This block carries the crank pin of a walking machine along its crank, to set the step length, and clamps it there without play.

Datum: the pin's axis on its flange face; x along the crank outward, y across, z away from the flange.
- Pin flange: 90 mm across, M8 threads at x ±18, y ±34.
- Crank bar: 36 x 20 mm, lying on the flange, its upper edges bevelled 7 mm at 45°.
- Two brass wedges, 60 mm long, press on the bevels. Their backs are at y ±26, their tops at z 20.5, and they float on 4 mm dowels at (20, 21.5) and (-20, -21.5).
- A hand knob with an M8 stud pushes one wedge from +y at z 14.5.
- Lead-screw nut: 20 mm across, 24 mm long, at y -66, z 13, from x -40 to -16.
- The pin stands 95 to 185 mm from the crank's axis; end stops are at 55 and 225 mm.
- Load: 2.9 kN across the bar.
- 120 a year.

The block has to straddle the bar, back up two wedges and hold the nut, all in fixed relation, so it is milled in one piece from S235 and zinc plated.

The end stops fix its length at 80 mm. A groove 52.5 mm wide and 20.5 mm deep takes bar and wedges. It leaves 0.5 mm above the bar, so the wedges press the bar on the pin's flange and not against the block. The wall above the groove is 6 mm.

The side walls are about 16 mm thick, enough for the four 9 mm screw holes with 3 mm of metal left beside them. The knob's M8 thread goes through one wall between two of these screws. A lug only 24 mm long reaches out 39 mm and holds the nut in its bore, with a 10 mm radius at its root.

The model, in CadQuery:

```python
"""Step block."""

import cadquery as cq

BAR_T = 20
BLOCK_L = 80
BLOCK_W = 84
BLOCK_WEB = 6
BLOCK_PLAY = 0.5
BLOCK_SCREWS = (36, 68)
GIB_BACK = 26
GIB_PIN_AT = (20, 21.5)
CLAMP_UP = 14.5
STEP_SCREW_AT = (-66, 13)
STEP_NUT_D = 20
STEP_NUT_L = 24
CLEAR = {3: 3.4, 4: 4.5, 5: 5.5, 6: 6.6, 8: 9, 10: 11, 12: 13.5}  # ISO 273 medium

BLOCK_H = BAR_T + BLOCK_PLAY + BLOCK_WEB
NUT_LUG = (STEP_NUT_L - BLOCK_L / 2, STEP_SCREW_AT[0] - 15)
GIB_PINS = [(side * GIB_PIN_AT[0], side * GIB_PIN_AT[1]) for side in (-1, 1)]

a, b = BLOCK_L / 2, BLOCK_W / 2
part = (
    cq.Workplane("XY")
    .moveTo(-a, NUT_LUG[1])
    .lineTo(*NUT_LUG)
    .lineTo(NUT_LUG[0], -b - 10)
    .tangentArcPoint((NUT_LUG[0] + 10, -b), relative=False)
    .lineTo(a, -b)
    .lineTo(a, b)
    .lineTo(-a, b)
    .close()
    .extrude(BLOCK_H)
)
part = part.cut(
    cq.Workplane("XY", origin=(0, -GIB_BACK, 0))
    .box(BLOCK_L, 2 * GIB_BACK + BLOCK_PLAY, BLOCK_H - BLOCK_WEB, centered=(True, False, False))
)
part = (
    part.faces(">Z")
    .workplane(origin=(0, 0, BLOCK_H))
    .rarray(*BLOCK_SCREWS, 2, 2)
    .hole(CLEAR[8])
    .pushPoints(GIB_PINS)
    .hole(4)
)
part = part.cut(cq.Workplane("XZ", origin=(0, b, CLAMP_UP)).circle(4).extrude(b))  # M8
part = part.cut(
    cq.Workplane("YZ", origin=(-a, *STEP_SCREW_AT)).circle(STEP_NUT_D / 2).extrude(STEP_NUT_L)
)

result = part
```
